- Job: keeps the front bearing of a servo motor in its housing when someone pushes on the shaft's end, for instance while fitting a coupling. In running there is no push this way.
- Datum: the bearing's rear face, z = 0, and its axis.
- Bearing: 35 mm outside. The outer ring's face reaches in to 29.5 mm; the turning inner ring is 21.4 mm across.
- Housing: its face lies 0.2 mm in front of the bearing's face. Three tapped M3 holes on radius 22 at 0°, 120° and 240°, 8 deep. The pocket round them is 59 mm across.
- Behind there is room to z = 9, screw heads included.
- Dry inside, with rare condensation; about 120 °C.
- 1,000 a year.

The retainer has to bear on the outer ring and touch nothing that turns. A flat ring does it: 30.5 bore, 54 outside, 3 thick. It overlaps the outer ring by 2.25 mm all round and stays 4.5 mm clear of the inner ring.

As the bearing stands 0.2 mm proud of the housing, the screws pull the plate onto the bearing first. Steel is stiff enough at 3 mm to turn that into a firm clamp, so I take S355. With the screw heads the stack reaches z = 6, inside the room.

The holes are 3.4 mm and leave 3.3 mm of metal to the rim. The rim clears the pocket by 2.5 mm.

A flat outline like this is laser-cut from plate. Tumbling takes off the burrs, which must not get into the bearing, and zinc keeps rust away.

CAD program (FreeCAD, mm):

```python
"""Bearing retainer."""

import math

import FreeCAD as App
import Part
from FreeCAD import Vector

RETAINER_D, RETAINER_BORE, RETAINER_T = 54, 30.5, 3
RETAINER_SCREW_R, RETAINER_ANGLES = 22, (0, 120, 240)
M3_HOLE = 3.4


def polar(r, angle, z=0):
    return Vector(r * math.cos(math.radians(angle)), r * math.sin(math.radians(angle)), z)


retainer = Part.makeCylinder(RETAINER_D / 2, RETAINER_T)
retainer = retainer.cut(Part.makeCylinder(RETAINER_BORE / 2, RETAINER_T))
for a in RETAINER_ANGLES:
    retainer = retainer.cut(Part.makeCylinder(M3_HOLE / 2, RETAINER_T, polar(RETAINER_SCREW_R, a)))

result = retainer
Part.show(result)
```
